Right-hand wall of a welded steel instrument cabinet, 150 a year. No screw may show on its outer face.

Datum: that outer face, lower edge, with y = 0 at the spindle and y to the rear.
- A bent 304 shell, bend radius 1.5 inside, covers its front, top and upper rear edges and is welded on. The shell's inner faces are at y −180.5, along a 50° slope that meets the deck near y −110, at z 238.5, and at y 108.5 from z 210 up.
- Base plate, below: M4 screws come up at y −160, −40 and 80, 10 in from the outer face.
- Removable rear panel, inner face at y 108.5: M4 screws at z 25, 110 and 195, also 10 in.

When someone lifts the machine by its cabinet, this wall takes about 55 N. The lid's hinges add 2.1 N m at the upper rear.

Screws have to enter from below and behind, yet none may show on the outer face. So the wall is 1.5 mm 304 with two inward flanges, laser-cut and bent, and the same steel as the shell it is welded to.

Each flange is 18 wide. The screws lie 10 in, and the clinch nuts, 7.9 across, then have 4 of metal beyond them. Their holes are 5.4. Lifted, the wall's three base screws share 55 N, about 18 N each.

The rear flange stops at z 208.5, because the shell's strip takes over at 210. Above that the wall runs on flat to y 108.5, where the strip is welded to it. A 1.5 mm relief slot lets the flange bend without tearing the metal at that step.

The corners that lie in the shell's bends are rounded R1.5 to match them, so the weld gap stays even.

The part in FreeCAD (millimetres):

```python
"""Right side."""

from math import cos, radians, sin, sqrt, tan

import FreeCAD as App
import Part
from FreeCAD import Vector

CLINCH_HOLE = {3: 4.2, 4: 5.4}
WIDTH, DECK_DEPTH, CABINET_H = 220, 220, 240
SHEET, SHEET_R = 1.5, 1.5
SLOPE_L, SLOPE_ANGLE = 112, 50
REAR_Y = DECK_DEPTH / 2
FRONT_Y = -DECK_DEPTH / 2 - SLOPE_L * cos(radians(SLOPE_ANGLE))
KNEE_H = CABINET_H - SLOPE_L * sin(radians(SLOPE_ANGLE))
REAR_PANEL_H = 210
SIDE_FLANGE, FLANGE_SCREW_X = 18, 100
BASE_SCREW_Y = (-160, -40, 80)
REAR_SCREW_H = (25, 110, 195)


def folded(corner, u, v, u_length, v_length, thickness, radius):
    """The section of a bent sheet, with legs along u and v from its outer corner; radius is that inside the bend."""
    bend = thickness + radius
    centre = corner + (u + v) * bend
    to_corner = (u + v) * -sqrt(0.5)
    outer = Part.Arc(corner + v * bend, centre + to_corner * bend, corner + u * bend)
    inner = Part.Arc(corner + u * bend + v * thickness, centre + to_corner * radius,
                     corner + u * thickness + v * bend)
    u_end = Part.makePolygon([corner + u * bend, corner + u * u_length,
                              corner + u * u_length + v * thickness, corner + u * bend + v * thickness])
    v_end = Part.makePolygon([corner + u * thickness + v * bend, corner + u * thickness + v * v_length,
                              corner + v * v_length, corner + v * bend])
    return Part.Face(Part.Wire([outer.toShape()] + u_end.Edges + [inner.toShape()] + v_end.Edges))


def make_side_blank():
    """A side with its lower and rear flanges turned in toward +x. Origin: on its outer face, at the lower edge."""
    bend, front, rear, top = SHEET + SHEET_R, FRONT_Y + SHEET, REAR_Y - SHEET, CABINET_H - SHEET
    knee = (front, KNEE_H - SHEET * tan(radians(90 - SLOPE_ANGLE) / 2))
    brow = (-DECK_DEPTH / 2 + SHEET * tan(radians(SLOPE_ANGLE) / 2), top)
    flange_top = REAR_PANEL_H - SHEET

    relief_y = rear - bend - SHEET / 2
    outline = Part.makePolygon([Vector(0, y, z) for y, z in (
        (relief_y, REAR_PANEL_H), (rear, REAR_PANEL_H), (rear, top), brow, knee, (front, bend),
        (rear - bend, bend), (rear - bend, flange_top), (relief_y, flange_top))])
    relief = Part.Arc(Vector(0, relief_y, flange_top),
                      Vector(0, relief_y - SHEET / 2, flange_top + SHEET / 2),
                      Vector(0, relief_y, REAR_PANEL_H))  # bend relief
    web = Part.Face(Part.Wire(outline.Edges + [relief.toShape()])).extrude(Vector(SHEET, 0, 0))
    corners = [Vector(SHEET / 2, y, z) for y, z in (knee, brow, (rear, top))]
    web = web.makeFillet(SHEET_R, [e for e in web.Edges
                                   if any((e.CenterOfMass - c).Length < 0.001 for c in corners)])

    lower = folded(Vector(0, front, 0), Vector(1, 0, 0), Vector(0, 0, 1), SIDE_FLANGE, 2 * bend, SHEET, SHEET_R)
    lower = lower.extrude(Vector(0, rear - bend - front, 0))
    upright = folded(Vector(0, rear, bend), Vector(1, 0, 0), Vector(0, -1, 0), SIDE_FLANGE, 2 * bend, SHEET, SHEET_R)
    upright = upright.extrude(Vector(0, 0, flange_top - bend))
    side = web.fuse([lower, upright]).removeSplitter()

    inset = WIDTH / 2 - FLANGE_SCREW_X
    holes = [Part.makeCylinder(CLINCH_HOLE[4] / 2, SHEET, Vector(inset, y, 0)) for y in BASE_SCREW_Y]
    holes += [Part.makeCylinder(CLINCH_HOLE[4] / 2, SHEET, Vector(inset, rear, h), Vector(0, -1, 0))
              for h in REAR_SCREW_H]
    return side.cut(holes)


result = make_side_blank().mirror(Vector(0, 0, 0), Vector(1, 0, 0))
Part.show(result)
```
